Behind each arm socket of a six-rotor drone, two layers of 1.5 mm sheet are clamped by four M4 screws, and this piece must spread the screws' pull into them. Taking the socket's axis as datum, the screws stand at ±9 mm across and ±13 mm up, the flat of the sheet is 38 mm wide between its bends and reaches 19 mm above the axis, and a connector of 16 x 9 mm with its leads passes through the middle. The arm brings a moment of up to 38 N m, about 0.7 kN on each screw of the loaded pair, inside a dry hull at up to 76 °C; 600 are needed a year.

The screws would dish 1.5 mm sheet under their heads. A flat plate of 3 mm 6061-T6 is eight times as stiff as one such sheet, since stiffness goes with the cube of thickness. It needs no bends, so the harder alloy is no trouble, and laser cutting makes it complete, holes included.

It is 37 mm wide, which leaves 0.5 mm to the bend on each side, and 38 mm high, so it covers the sheet up to its top edge. The window is 25 x 13 mm with 5 mm corners. It clears the connector by 4.5 mm at the sides and 2 mm above and below, and still leaves 4.3 mm of metal between window and screw hole. The holes are 4.5 mm, and the outer corners are rounded to 3 mm.

The model, in CadQuery:

```python
"""Doubler. Lies under the heads of the socket's screws, and spreads their pull into the two layers of sheet."""

import cadquery as cq

CLEAR = {2.5: 2.9, 3: 3.4, 4: 4.5}  # clearance holes
SOCKET_HOLES = [(x, y) for x in (-9, 9) for y in (-13, 13)]  # four M4, across and up from the socket's axis
BRACKET_TOP = 19
DOUBLER, DOUBLER_WINDOW = (37, 2 * BRACKET_TOP, 3), (25, 13)
TAB_CORNER = 3

window = (
    cq.Workplane("XY")
    .rect(*DOUBLER_WINDOW)
    .extrude(DOUBLER[2])
    .edges("|Z")
    .fillet(5)
)

plate = (
    cq.Workplane("XY")
    .rect(*DOUBLER[:2])
    .extrude(DOUBLER[2])
    .edges("|Z")
    .fillet(TAB_CORNER)
    .cut(window)
    .cut(cq.Workplane("XY").pushPoints(SOCKET_HOLES).circle(CLEAR[4] / 2).extrude(DOUBLER[2]))
)

result = plate
```
